- A drone motor's shaft runs in two 6902 ball bearings (15 x 28 x 7 mm). This part keeps them 28 mm apart between centres.
- Housing: aluminium, with a plain 28 H7 bore. Measured from its shoulder, the first bearing lies at 0 to 7 mm and the second at 28 to 35 mm, where a circlip closes the bore.
- Only the outer rings may be touched. Their end faces are free from 24.4 mm diameter outward; inside that lie the seals, sunk 0.4 mm below the faces. The inner rings are 19.2 mm across and turn at up to 4,100 rpm with the 15 mm shaft.
- Load: 174 N of thrust passes from the second outer ring to the first, plus 25 N of preload.
- The motor runs hot. 400 are needed a year.

The length follows from the bearings: 28 - 7 = 21 mm. That leaves the wall, the fit and the material.

An outside of 27.9 mm slides into the 28 mm bore without steering the bearings. The inside is 24 mm, so the end faces bear on nearly the whole free width of the outer rings and stay 2.4 mm clear of the inner ones. They reach 0.2 mm over the seals, which are sunk 0.4 mm and so stay untouched. About 200 N on the smaller contact face, 118 mm², is only 1.7 MPa, so strength decides nothing.

I take 6061 because it grows with the aluminium housing when the motor warms up, so the stack between shoulder and circlip gains less play than with a steel sleeve.

The sleeve is turned from bar, with a 0.3 mm chamfer on one outer edge, and tumbled. It stays uncoated.

The part in CadQuery (millimetres):

```python
"""Bearing sleeve. Between the outer rings of a motor's bearings. z = 0 is its face on the second bearing, 28 mm from the housing's shoulder, and z runs toward that shoulder."""

import cadquery as cq

BEARING_W = 7
BEARING_PITCH = 28
SLEEVE_OD, SLEEVE_ID, SLEEVE_EDGE = 27.9, 24, 0.3
SLEEVE_L = BEARING_PITCH - BEARING_W

sleeve = (
    cq.Workplane("XY")
    .circle(SLEEVE_OD / 2)
    .extrude(SLEEVE_L)
    .faces(">Z")
    .edges()
    .chamfer(SLEEVE_EDGE)
    .faces(">Z")
    .workplane()
    .hole(SLEEVE_ID)
)

result = sleeve
```
